When a washing robot's boom is fully out, the rear of its sliding stage pushes upward, and two rails under a fixed steel bridge must hold it down. The stage is a 70 mm square stainless tube with 4 mm corner radii; its top lies 18 mm under the bridge, with a shim, 1 mm to begin with, between bridge and rail. Each rail hangs on two M4 screws, 90 mm apart and 30 mm to the side of the stage's centre line, which reach 10 mm below the shim, and a 50 mm wide drive belt runs along the centre line between the rails. Each takes about 400 N at 75 mm/s, wet and ungreased; 40 are required yearly.

HDPE slides on wet stainless steel without grease and can be sawn from strip, so the rail is a plain bar.

Its height is 16.8 mm. With the 1 mm shim that leaves 0.2 mm over the stage, enough to slide and little enough to keep the boom's tip steady. The width of 8 mm is set by the belt: centred 30 mm out, the rail's inner face lies at 26 mm, 1 mm clear of the belt's edge. The stage's corner begins to round at 31 mm, so 5 mm of the width really bears. Over 120 mm of length that gives 400/(5 × 120) = 0.7 MPa.

The screws go into M4 threads cut straight in the plastic. They only hold the rail up and in place, because the stage presses it against the bridge. Their tips end 6.8 mm above the running face, so the rail can wear for a long time before steel meets steel.

CAD program (build123d, mm):

```python
"""Upper rail."""

from functools import cache
from math import radians, sin, tan
from build123d import *

SIDES = (-1, 1)
RAIL_LENGTH = 120
RAIL_PITCH = 90
RAIL_W = 8
RAIL_H = (22.8, 16.8)


def level(z):
    return Plane.XY.offset(z)


def rounded_face(corners, radii):
    """A flat face through the corners, each rounded by its radius."""
    ends, edges = [], []
    for k, (corner, radius) in enumerate(zip(corners, radii)):
        back, on = (corners[k - 1] - corner).normalized(), (corners[(k + 1) % len(corners)] - corner).normalized()
        half = radians(back.get_angle(on)) / 2
        reach = radius / tan(half)
        ends.append((corner + back * reach, corner + on * reach))
        if radius:
            edges.append(Edge.make_three_point_arc(ends[-1][0], corner + (back + on).normalized() * (radius / sin(half) - radius), ends[-1][1]))
    edges += [Edge.make_line(ends[k - 1][1], ends[k][0]) for k in range(len(ends)) if (ends[k - 1][1] - ends[k][0]).length > 1e-6]
    return Face(Wire.combine(edges)[0])


def outline(points, radius=0):
    """A sketch through points (u, v) or (u, v, corner radius)."""
    return rounded_face([Vector(*p[:2]) for p in points], [p[2] if len(p) > 2 else radius for p in points])


def oblong(u0, u1, v0, v1):
    return [(u0, v0), (u1, v0), (u1, v1), (u0, v1)]


def plate(points, plane, thickness, radius=0, mode=Mode.ADD):
    extrude(plane * outline(points, radius), amount=thickness, dir=plane.z_dir, mode=mode)


def block(x0, x1, y0, y1, z0, z1, radius=0, mode=Mode.ADD):
    plate(oblong(x0, x1, y0, y1), level(z0), z1 - z0, radius, mode)


def holes(spots, diameter, depth=12):
    """Holes from each spot, that deep on either side of it."""
    with Locations(*spots):
        Hole(diameter / 2, depth)


RAIL_HOLES = [Pos(s * RAIL_PITCH / 2, 0, 0) for s in SIDES]


def slide_bar(height, hole):
    with BuildPart() as part:
        block(-RAIL_LENGTH / 2, RAIL_LENGTH / 2, -RAIL_W / 2, RAIL_W / 2, 0, height)
        holes(RAIL_HOLES, hole, height + 1)
    return part.part


@cache
def make_upper_rail():
    return slide_bar(RAIL_H[1], 4)


result = make_upper_rail()
```
